A child plugs this arm on a driven crank of a drawing toy, and its far end carries the pen link. Datum: crank axis x0, plug axis z0, z up; mm.
- Plug: cone Ø9 at x68, 5° a side, 7.5 long, with a key 2.6×1.0 on top and a magnet in its end. Your part holds the opposing magnet, a stepped ring Ø6×6 with a Ø4.4×1 step, 0.15 away and never loose.
- Joint, upright at x110: two ball bearings 6×10×3, undersides at z−4.9 and z0.5. Their inner rings, Ø7.2, sit on your part, held by a 2.6×8 washer-head screw from above.
- Pen link: boss Ø16.6 from z0.75 up, with a Ø12.4 sleeve down to z−4.9. Its rod, Ø8.3 at z2 but cut off flat at z0.75 wherever it passes over your part, runs both ways from the joint, at 39 to 136° and −141 to −44° from +x.

Lifting the toy by this arm puts 5.3 N upward on the joint. Indoor use; 30,000 a year.

The cone must seat without play, and a child will drop the arm, so it is ABS, moulded round its magnet with a 1 mm lip in front. The socket is 15 mm across, which leaves about 3 mm round the plug. A ridge on top backs the keyway. The socket is 7.65 mm deep, so cone and key touch first and the magnets keep pulling.

The rod tapers from 10.2 to 7.4 mm and falls by 1.7 mm toward the joint, which takes most of it below the pen link's boss. What still rises above z 0.5 is cut back only where the link's boss and rod need room.

A slot 2.2 mm wide under the rod keeps the section thin enough to mould. At its inner end the load gives 5.3 x 27 = 143 N mm, about 2 MPa.

The joint is a cup with a 1.6 mm wall round a 6 mm post. Crush ribs on the post grip the inner rings, and the screw goes into the post.

The part in CadQuery (millimetres):

```python
"""Front arm."""

import math
import cadquery as cq

DRAFT = 1.0
DEEP_DRAFT = 0.6  # long posts, bores and ribs
SHALLOW = 3.0  # faces up to this depth need no draft
LEAD_IN = 0.4
PILOT_D = 2.1
CRUSH_R = 0.4
CRUSH_PRESS = 0.16
FRONT_CRANK = 110.0
OPENING = (39, 136)
ARM_Z = 54.5
MIDDLE_SEAM_Z = 55.0
ROD_D, ARM_ROOT_D, ARM_TIP_D, FRONT_ARM_DROP = 8.3, 10.2, 7.4, 1.7
ROD_CORE_W, ROD_ROOF, NECK = 2.2, 3.8, 9.8  # slots under the rods, which end so far from each joint's axis
JOINT_D = 16.6
JOINT_WALL = 1.6
CUP_H = 7.8
JOINT_GAP = 0.25
PIVOT_BEARING = dict(bore=6.0, inner=7.2, outer=10.0, lip=8.9, width=3.0)  # MR106ZZ, two in each joint
PIVOT_BEARING_Z = (-5.4, 0.0)
SOCKET_X, SOCKET_STEP_X, SOCKET_END_X, SOCKET_D, SOCKET_NECK_D, RIDGE_W = 68.0, 74.0, 81.5, 15.0, 13.6, 4.0
PLUG_D, PLUG_L, PLUG_TAPER, PLUG_DRAW, KEY_W, KEY_H = 9.0, 7.5, 5.0, 0.15, 2.6, 1.0  # cone and key both seat, PLUG_DRAW short of the floor
MAGNET_D = 6.0
MAGNET_T = 6.0
MAGNET_LIP = 1.0
MAGNET_STEP_D = 4.4


def lean(height, angle=DEEP_DRAFT):
    """What a drafted face gains over that height."""
    return abs(height) * math.tan(math.radians(angle))


JOURNAL_TOP = PIVOT_BEARING_Z[1] + PIVOT_BEARING["width"]
ARM_ROOT_X = SOCKET_END_X - 1
ARM_TIP_BACK = JOINT_D / 2 - JOINT_WALL


def turned(points, x):
    """Revolves an (r, z) outline about the upright through x."""
    return cq.Workplane("XZ", origin=(x, 0, 0)).polyline(points).close().revolve(360, (0, 0, 0), (0, 1, 0))


def turned_along(points):
    """Revolves an (x, r) outline about the X axis."""
    return cq.Workplane("XY").polyline(points).close().revolve(360, (0, 0, 0), (1, 0, 0))


def barrel(r, z, waist=0.0):
    """A point on the side of a boss that has draft both ways from the height waist."""
    return (r - lean(z - waist), z)


length = FRONT_CRANK
seam = MIDDLE_SEAM_Z - ARM_Z
folds = (OPENING[0] - 180, OPENING[1])
drop = FRONT_ARM_DROP

part = (
    cq.Workplane("YZ", origin=(ARM_ROOT_X, 0, 0))
    .circle(ARM_ROOT_D / 2)
    .workplane(offset=length - ARM_TIP_BACK - ARM_ROOT_X)
    .center(0, -drop)
    .circle(ARM_TIP_D / 2)
    .loft()
)

# Room for the other boss, and for the other rod where it lies at the angles folds
part = part.cut(cq.Workplane("XY", origin=(length, 0, seam)).circle(JOINT_D / 2 + JOINT_GAP).extrude(ROD_D))
for angle in folds:
    part = part.cut(
        cq.Workplane("XY")
        .box(JOINT_D, ROD_D + 2 * JOINT_GAP, ROD_D, centered=(False, True, False))
        .rotate((0, 0, 0), (0, 0, 1), angle)
        .translate((length, 0, seam))
    )
part = part.cut(
    cq.Workplane("XY", origin=(length, 0, 0)).circle((JOINT_D - JOINT_WALL) / 2).extrude(ROD_D, both=True)
)

# Lower half of a joint: a cup with the post for the bearings' inner rings
r, floor, seat, top = JOINT_D / 2, seam - CUP_H + JOINT_WALL, seam + PIVOT_BEARING_Z[0], seam + JOURNAL_TOP
post, shoulder = PIVOT_BEARING["bore"] / 2, PIVOT_BEARING["inner"] / 2 - 0.05
tip = post - lean(top - seat)
cup = (
    turned(
        [
            (0, seam - CUP_H),
            barrel(r, seam - CUP_H, -drop),
            (r, -drop),
            barrel(r, seam, -drop),
            (r - JOINT_WALL, seam),
            (r - JOINT_WALL - 0.1, floor),
            (shoulder + 0.1, floor),
            (shoulder, seat),
            (post, seat),
            (tip, top - 0.3),
            (tip - 0.3, top),
            (0, top),
        ],
        length,
    )
    .faces("<Z")
    .edges("%CIRCLE")
    .fillet(0.6)
)
part = part.union(cup)

# Ribs with a lead-in, that grip the bearings' bore
rib_h = top - 0.35 - seat
rib = turned([(0, 0), (CRUSH_R, 0), (CRUSH_R, rib_h - LEAD_IN), (CRUSH_R / 3, rib_h), (0, rib_h)], 0).val()
ribs = (
    cq.Workplane("XY", origin=(length, 0, seat))
    .polarArray((PIVOT_BEARING["bore"] + CRUSH_PRESS) / 2 - CRUSH_R, 7.5, 360, 8)
    .eachpoint(lambda loc: rib.moved(loc), True)
)
part = part.union(ribs)

# Pilot hole with a chamfered mouth and draft, PILOT_D across at the depth SHALLOW
wide, narrow = PILOT_D / 2 + lean(SHALLOW - 0.3), PILOT_D / 2 - lean(top - floor - SHALLOW)
part = part.cut(turned([(0, top), (wide + 0.3, top), (wide, top - 0.3), (narrow, floor), (0, floor)], length))

socket = (
    turned_along(
        [
            (SOCKET_X, 0),
            (SOCKET_END_X, 0),
            (SOCKET_END_X, SOCKET_NECK_D / 2 - 0.3),
            (SOCKET_STEP_X + 0.1, SOCKET_NECK_D / 2),
            (SOCKET_STEP_X, SOCKET_D / 2),
            (SOCKET_X, SOCKET_D / 2),
        ]
    )
    .edges("%CIRCLE")
    .filter(lambda e: abs(e.Center().x - SOCKET_STEP_X) < 0.01)
    .fillet(0.3)
    .faces(">X")
    .edges("%CIRCLE")
    .fillet(0.6)
    .faces("<X")
    .edges("%CIRCLE")
    .fillet(0.4)
)
part = part.union(socket)

# Ridge over the keyway
for x0, x1, d in (
    (SOCKET_X + 0.5, SOCKET_STEP_X - 0.4, SOCKET_D),
    (SOCKET_STEP_X - 1, SOCKET_END_X - 0.7, SOCKET_NECK_D),
):
    part = part.union(
        cq.Workplane("XY", origin=((x0 + x1) / 2, 0, PLUG_D / 2 + 0.5))
        .rect(x1 - x0, RIDGE_W)
        .extrude((d - PLUG_D) / 2, taper=5)
    )

# A narrow slot under the rod; its roof follows the rod's crest
x0, x1 = SOCKET_END_X + 1.4, length - NECK
crests = (ARM_ROOT_D / 2 - 0.3, ARM_TIP_D / 2 - drop + 0.4)
slot_z = -ARM_ROOT_D / 2 - 0.6
slot = (
    cq.Workplane("XY", origin=((x0 + x1) / 2, 0, slot_z))
    .placeSketch(cq.Sketch().rect(x1 - x0, ROD_CORE_W).vertices().fillet(0.6))
    .extrude(max(crests) - slot_z, taper=DRAFT)
)
roof = (
    cq.Workplane("XZ")
    .polyline([(x0, crests[0] - ROD_ROOF), (x1, crests[1] - ROD_ROOF), (x1, ROD_D), (x0, ROD_D)])
    .close()
    .extrude(ROD_D, both=True)
)
part = part.cut(slot.cut(roof))

# The arm coupling: a cone with a wedge key, both of their named size at the socket's mouth
depth = PLUG_L + PLUG_DRAW
far = lean(depth, PLUG_TAPER)
key_h = 2 * (KEY_H + 0.2)
cone = turned_along(
    [(SOCKET_X, 0), (SOCKET_X + depth, 0), (SOCKET_X + depth, PLUG_D / 2 - far), (SOCKET_X, PLUG_D / 2)]
)
key = (
    cq.Workplane("YZ", origin=(SOCKET_X, 0, PLUG_D / 2))
    .rect(KEY_W, key_h)
    .workplane(offset=depth)
    .center(0, -far)
    .rect(KEY_W - 2 * far, key_h)
    .loft()
)
part = part.cut(cone.union(key))
part = part.cut(
    turned_along([(SOCKET_X, 0), (SOCKET_X + 1, 0), (SOCKET_X + 1, PLUG_D / 2 - 0.4), (SOCKET_X, PLUG_D / 2 + 0.6)])
)

# Magnet in the floor of the socket
magnet_room = (
    cq.Workplane("YZ", origin=(SOCKET_X + depth, 0, 0))
    .circle(MAGNET_STEP_D / 2)
    .extrude(MAGNET_LIP)
    .faces(">X")
    .workplane()
    .circle(MAGNET_D / 2)
    .extrude(MAGNET_T - MAGNET_LIP)
)
result = part.cut(magnet_room)
```
